- Floor of the bow bay in a flooded deep-sea vehicle. It carries a navigation unit and the magnet that holds an emergency weight.
- Datum: the magnet's centre, x forward. Both units hang from one plane, 200 mm below the hull's axis.
- Side trusses: inner faces at y = ±120. Cross frames: faces at x = −384 and +174.
- Navigation unit, 12 kg, centred at x = −274: its 168 mm body rises through the floor, its 204 mm flange bears from below, with four M6 threads on a 93 mm radius at 45°.
- Magnet, 70 mm across: a 22 mm cable boss on top, M6 threads at y = ±25.
- Two 10 mm guide pins for the weight, held at x = ±50. They are grooved over half their length, to grip in a plain drilled hole.
- A thruster tunnel passes overhead, its underside 149 mm below the axis.
- Magnet and weight together are 14 kg; crane snatch is 2.5 g.
- Sea water; 20 a year.

Everything hangs from one plane between two trusses, so a flat plate does the job. I fill the bay, 558 × 240 mm, and weld the long edges to the trusses.

Magnet and weight pull 14 × 9.81 × 2.5 = 343 N in the middle of a 240 mm span, or 20.6 N m. Counting only 140 mm of plate, less the cable hole and the pin holes, 96 mm remain. At 8 mm thick that gives about 20 MPa, low enough even for 5052 softened by welding. The plate also stays 43 mm clear of the tunnel.

It is laser-cut with a 168.6 mm opening for the navigation unit and a 24 mm one for the cable boss. The screw and pin holes are drilled on a jig, since the pins are pressed into plain 10 mm holes and guide the falling weight. The thinnest ligament, 5.4 mm between the large opening and its screws, is backed by the unit's flange. Paint follows welding.

CAD program (CadQuery, mm):

```python
"""Bow floor. The origin is midway between the cross frames, 105 mm aft of the magnet's centre; z = 0 is the underside, from which both units hang."""

import cadquery as cq

TAIL_SEAM = 1050
NOSE_SEAM = 4500
GRILLE_X = 4320
BUMP_X = 4046
FRAME_PITCH = 720
FRAME_T = 12
FRAMES = [TAIL_SEAM + FRAME_PITCH * k for k in range(5)] + [NOSE_SEAM]
BOW_BAY = (FRAMES[4] + FRAMES[5]) / 2
BOW_L = FRAMES[5] - FRAMES[4] - FRAME_T
TRUSS_Y = 120
FLOOR_T = 8
LEAD_HOLE = 24
NAV_BODY_D = 168
NAV_BOLT_R = 93
DROP_PIN = (10, 80)
DROP_PIN_X = 50
RELEASE_BOLT = 25
CLEARANCE = {3: 3.4, 4: 4.5, 5: 5.5, 6: 6.6, 8: 9, 10: 11}


def release_seat_holes(plate, x):
    """For a release magnet's screws, and for its weight's pins."""
    return (
        plate.faces(">Z").workplane(origin=(x, 0, FLOOR_T))
        .pushPoints([(0, RELEASE_BOLT), (0, -RELEASE_BOLT)])
        .hole(CLEARANCE[6])
        .faces(">Z").workplane(origin=(x, 0, FLOOR_T))
        .pushPoints([(DROP_PIN_X, 0), (-DROP_PIN_X, 0)])
        .hole(DROP_PIN[0])
    )


def make_bow_floor():
    plate = (
        cq.Workplane("XY")
        .box(BOW_L, 2 * TRUSS_Y, FLOOR_T, centered=(True, True, False))
        .faces(">Z").workplane(origin=(BUMP_X - BOW_BAY, 0, FLOOR_T))
        .hole(NAV_BODY_D + 0.6)
        .faces(">Z").workplane(origin=(BUMP_X - BOW_BAY, 0, FLOOR_T))
        .polarArray(NAV_BOLT_R, 45, 360, 4)
        .hole(CLEARANCE[6])
        .faces(">Z").workplane(origin=(GRILLE_X - BOW_BAY, 0, FLOOR_T))
        .hole(LEAD_HOLE)
    )
    return release_seat_holes(plate, GRILLE_X - BOW_BAY)


result = make_bow_floor()
```
